Eight of these stand in a row under a plastic manifold and dispense reagent into the wells of a microplate.

Distances are from the manifold's underside.

- Seat: a hole 1.55 mm across and 3.5 mm deep, ending in a shoulder round a 0.8 mm feed hole. The manifold is PEEK.
- The tip must stand 4 to 6 mm below the underside, so that liquid does not creep back onto it.
- Flow: 54 microlitres a second on average, in pulses that peak at about three times that. The stream must fall straight into an 8 mm well.
- Line pressure: up to 1 bar. The joint must hold and seal without adhesive.
- Liquids: aqueous reagents, water and 70% ethanol. Manifold and needles are autoclaved together.
- 320 a year.

Capillary tube of 1/16 inch, about 1.6 mm outside with a 0.3 mm bore, already has the precise hole, so only the outside needs work. In 316 it withstands the reagents and the autoclave.

At 1.588 mm, the tube is about 0.04 mm larger than its seat and is pressed in to the shoulder. A short taper, from 1.3 mm, starts it straight. Behind that I grind a shallow groove, 1.4 mm across. The PEEK closes into it after pressing and holds the needle without glue. One bar on the seat's 1.9 mm² pushes with only 0.2 N.

At 8.5 mm long, the needle leaves 5 mm showing. The last 3 mm tapers to 0.7 mm across, so there is little end face for a drop to cling to. The average flow leaves at 0.76 m/s and the pulses at about 2.4 m/s, a jet rather than a drip.

Tubes are cut to length, then lead-in, groove and tip are ground, and the piece is tumbled and passivated.

The model, in FreeCAD:

```python
"""Needle. z = 0 is the end on the seat's shoulder, 3.5 mm above the manifold's underside; z runs down to the tip."""

import FreeCAD as App
import Part
from FreeCAD import Vector

NEEDLE_BORE = 0.3
NEEDLE_L = 8.5
NEEDLE = [(0.65, 0), (0.8, 0.5), (0.8, 1.5), (0.7, 1.5), (0.7, 2.4), (0.8, 2.7), (0.8, 5.5), (0.35, NEEDLE_L)]

points = [(NEEDLE_BORE / 2, 0), *NEEDLE, (NEEDLE_BORE / 2, NEEDLE_L)]
profile = Part.Face(Part.makePolygon([Vector(r, 0, z) for r, z in points + points[:1]]))

result = profile.revolve(Vector(0, 0, 0), Vector(0, 0, 1), 360)
Part.show(result)
```
